The drop side of a small dumper's bed is a frame of 25 mm square tube round a thin skin. Its front post holds the latch's peg, and needs to be made wider and stiffer toward the skin. Take as datum the post's edge next to the skin, at the post's outer face. The skin is 1.5 mm steel, its outer face 12 mm further in; a band along it, from 36 to 109 mm above the frame's bottom tube, is folded up to 6 mm deeper. The frame's top and bottom tubes leave 168 mm of height between them. A load leaning on the side is taken as 500 N, half of it held at this end. Rain and thrown gravel reach the outside. With one on each of two sides, the yearly need is 600.

With 250 N at stake, shape matters more than thickness. A strip that bridges from post to skin forms a hollow with them, open only where the skin's band lies deeper, and its bend makes it much stiffer than a flat strip.

From the post's edge the strip runs 20 mm flush with its outer face, then slopes inward over another 18 mm until its edge lies on the skin above and below the band. The slope sheds gravel and gives an open seam for the welding torch. One bend makes this, so a laser-cut blank and a press brake are enough.

I take 1.5 mm DC01, the same thickness as the skin, so that both heat alike under the weld. The length is the full 168 mm between the tubes. It is powder coated with the panel.

CAD program (build123d, mm):

```python
"""End rib. Widens a side's front post. Origin on the post, at half height."""

from math import atan2, cos
from build123d import *

SKIRT = 52
POST = 25
SKIN_T = 1.5
SIDE_TOP = 270
SKIN_IN = 12
UPRIGHT_FLANK = 18
END_RIB_W = 38
Z = Vector(0, 0, 1)


def outline(*corners, on=Plane.XY):
    """A face through corners (x, y) or (x, y, radius)."""
    with BuildSketch() as face:
        Polygon(*[c[:2] for c in corners], align=None)
        for x, y, *radius in corners:
            if radius:
                fillet(face.vertices().sort_by_distance((x, y, 0))[0], radius[0])
    return on * face.sketch


def folded(points, t, r=None, on=Plane.XY):
    """The section of a folded sheet. points run along one face, and the metal lies to their left; r is the inside radius."""
    r, points = r or t, [Vector(p) for p in points]
    lefts = [Z.cross(b - a).normalized() for a, b in zip(points, points[1:])]
    near, far = [], []
    for p, before, after in zip(points, lefts[:1] + lefts, lefts + lefts[-1:]):
        q, turn = p + (before + after) * (t / (1 + before.dot(after))), before.cross(after).Z
        radii = ((), ()) if abs(turn) < 1e-9 else ((r + t,), (r,)) if turn > 0 else ((r,), (r + t,))
        near.append((p.X, p.Y, *radii[0]))
        far.append((q.X, q.Y, *radii[1]))
    return outline(*near, *far[::-1], on=on)


def flank(x0, x1):
    """The slope of a rib, from its face down to where its edge lies on the skin."""
    slope = atan2(SKIN_IN, UPRIGHT_FLANK)
    return [(x0, 0), (x1, SKIN_IN - SKIN_T * cos(slope))]


RIB_L = SIDE_TOP - SKIRT - 2 * POST

with BuildPart() as p:
    extrude(folded([(0, 0), *flank(END_RIB_W - UPRIGHT_FLANK, END_RIB_W)], SKIN_T), RIB_L / 2, both=True)

result = p.part
```
